The operator of a coil winder sets its speed by turning a potentiometer on the side of the machine's head. This is the knob for it. Heights are from the wall's outer face, along the shaft.

- Shaft: 6 mm in diameter, ending at 13.5 mm, with an 18-tooth straight knurl on its last 8.5 mm.
- Round the shaft: a 10 mm threaded bush up to 4 mm, and a nut 14 mm across flats up to 2.2 mm.
- Turning: 300 degrees against 0.02 N m, between thumb and finger, without slipping on the shaft.
- The setting must be readable from the side and from the front.
- An aluminium disc, 16.5 mm across and 0.5 mm thick, is to lie flush in the top.
- Next to it, a switch's plate begins 25 mm from the axis; fingers need space between.
- Indoor use; 2,000 pieces a year.

Turning takes only 0.02 N m, or 1.6 N at a radius of 12.5 mm, so size and shape follow from the fingers and the shaft. Flutes, socket and pointer come out of one ABS moulding.

The body tapers from about 25 to 23 mm over a 27 mm skirt, which leaves 11.5 mm to the switch's plate. Seven flutes, 1.3 mm deep, give grip. The pointer groove runs on a lobe, where the wall is 2.3 mm instead of 1 mm. It marks both the flank and the sloping top. That serves the view from the side, but not the one from the front: seen along the wall, the groove is hidden behind the knob for half of its 300 degrees. So figures from 0 to 10 are printed round the outer 3 mm of the skirt's rim, 2 mm high and 30 degrees apart, upright as seen from the front, and the one facing the front gives the setting. With the groove upright, at mid-travel, that is the 5. The skirt is 6 mm high for their sake: from a seat 400 to 600 mm before the middle of the panel, the head's front edge covers the first 2 to 3 mm off the wall, and the figures lie 4 to 7 mm off it. On a skirt of 2.5 mm, which would end at 3.5 mm, they would be largely hidden. The higher skirt still leaves the fingers almost 8 mm of flank.

The socket is 5.8 mm at its tight end, so the 6 mm knurl bites in along most of its 8.5 mm and no set screw is needed. With the shaft bottomed, the skirt stands 1 mm off the wall and cannot rub.

The hollow underside clears the nut and avoids thick sections; its boss starts 1 mm beyond the bush. Under the skirt the hollow is wider, which keeps the rim at 2.3 mm; at up to 3.7 mm it could sink under the figures. A 0.5 mm recess takes the disc.

The part in FreeCAD (millimetres):

```python
"""Speed knob. Fluted and skirted, with a pointer groove; cored from below round the boss for the shaft.

z = 0 is the skirt's lower face, 1 mm off the wall; z runs away from the wall along the shaft.
"""

import FreeCAD as App
import Part
from FreeCAD import Vector
from math import acos, atan2, cos, degrees, pi, radians, sin, tan

LEAD_IN = 0.5
ROOT_R = 0.8  # at the roof of the hollow, round the boss and along the outer wall
# Figures from 0 to 10 are printed round the skirt's outer 3 mm; seen from above they rise anticlockwise, with the 2 in line with the groove
KNOB_SKIRT = (27, 6)
KNOB_D = (25, 23)
KNOB_H = 15
KNOB_FLUTES = 7
KNOB_CAP = (16.5, 0.5)
KNOB_FLUTE, POINTER_W = (4.5, 1.3, 2), 0.8  # a flute's radius and depth, and the round at its edges
KNOB_LAND_D, KNOB_SLOPE = 18.4, 28  # its top falls from the land round the cap to the flutes
KNOB_ROOF, KNOB_WALL, KNOB_BOSS, KNOB_GRIP, KNOB_ROOT = KNOB_H - 2.5, 2.3, 4, 4, 0.45
POT_SHAFT = 6
KNURL_BITE = 0.2


def section(*points):
    """A half section (radius, z), revolved about z."""
    outline = [Vector(r, 0, z) for r, z in points]
    half = Part.Face(Part.makePolygon(outline + outline[:1]))
    return half.revolve(Vector(0, 0, 0), Vector(0, 0, 1), 360)


(foot, top), (skirt, skirt_h) = (d / 2 for d in KNOB_D), KNOB_SKIRT
bore, grip, crown, (flute, depth, blend) = (POT_SHAFT - KNURL_BITE) / 2, KNOB_ROOF - KNOB_GRIP, KNOB_H - 2, KNOB_FLUTE
land, fall = KNOB_LAND_D / 2, tan(radians(KNOB_SLOPE))
brim = Vector(0, top, KNOB_H - (top - land) * fall)


def lobes(size, z):
    """The fluted outline at height z, with the flutes' edges rounded."""
    def at(radius, angle):
        return Vector(size * radius * cos(angle), size * radius * sin(angle), z)

    reach, inner = foot + flute - depth, foot - blend
    # From the middle of a flute to the centre of the round at its edge
    turn = acos((inner**2 + reach**2 - (flute + blend)**2) / (2 * inner * reach))
    edges = []
    for i in range(KNOB_FLUTES):
        middle = radians(270) + 2 * pi * i / KNOB_FLUTES
        centre = at(reach, middle)
        rounds = []
        for angle in (middle - turn, middle + turn):
            c = at(inner, angle)
            on_flute = centre + (c - centre) * (flute / (flute + blend))
            on_land = at(foot, angle)
            halfway = c + (on_flute + on_land - c * 2).normalize() * (size * blend)
            rounds.append((on_flute, halfway, on_land))
        (f1, h1, l1), (f2, h2, l2) = rounds
        next_land = at(foot, middle + 2 * pi / KNOB_FLUTES - turn)
        edges += [
            Part.Arc(l1, h1, f1).toShape(),
            Part.Arc(f1, at(reach - flute, middle), f2).toShape(),
            Part.Arc(f2, h2, l2).toShape(),
            Part.Arc(l2, at(foot, middle + pi / KNOB_FLUTES), next_land).toShape(),
        ]
    return Part.Wire(edges)


knob = Part.makeLoft([lobes(1, 0), lobes(top / foot, KNOB_H)], True, True)
knob = knob.cut(section((land, KNOB_H), (foot, KNOB_H), (foot, KNOB_H - (foot - land) * fall)))
knob = knob.fuse(Part.makeCone(skirt / 2, skirt / 2 - 0.1, skirt_h)).removeSplitter()
# Where the lobes stand on the skirt, without the skirt's own rim
knob = knob.makeFillet(KNOB_ROOT, [e for e in knob.Edges
                                   if abs(e.CenterOfMass.z - skirt_h) < 0.01 and e.Length < skirt])

groove_l = KNOB_H - skirt_h - 2.2
for lean in (degrees(atan2(foot - top, KNOB_H)), -90 - KNOB_SLOPE):
    groove = Part.makeCylinder(POINTER_W / 2, groove_l, Vector(0, 0, -groove_l))
    knob = knob.cut(groove.rotated(Vector(0, 0, 0), Vector(1, 0, 0), lean).translated(brim))

hollow = section((0, 0), (foot - KNOB_WALL, 0), (top - KNOB_WALL, crown), (4.8, crown), (4.6, KNOB_BOSS), (0, KNOB_BOSS))
hollow = hollow.makeFillet(ROOT_R, [e for e in hollow.Edges if e.CenterOfMass.z > crown - 0.01])
knob = knob.cut(hollow)

# Wider under the skirt, so that its rim is no thicker than the lobes' wall
rim, shelf = skirt / 2 - KNOB_WALL, skirt_h - KNOB_WALL
knob = knob.cut(section((0, 0), (rim, 0), (rim - 0.1, shelf), (0, shelf)))

# The shaft's knurl bites into the socket all along
socket = section((0, KNOB_BOSS), (bore + LEAD_IN, KNOB_BOSS), (bore + 0.04, KNOB_BOSS + LEAD_IN), (bore, grip), (bore, KNOB_ROOF),
                 (0, KNOB_ROOF))
socket = socket.makeFillet(KNOB_ROOT, [e for e in socket.Edges if e.CenterOfMass.z > KNOB_ROOF - 0.01])
knob = knob.cut(socket)

cap_z = KNOB_H - KNOB_CAP[1]
cap = Part.makeCylinder(KNOB_CAP[0] / 2 + KNOB_ROOT, KNOB_CAP[1], Vector(0, 0, cap_z))
cap = cap.makeFillet(KNOB_ROOT, [e for e in cap.Edges if e.CenterOfMass.z < cap_z + 0.01])
knob = knob.cut(cap)

result = knob
Part.show(result)
```
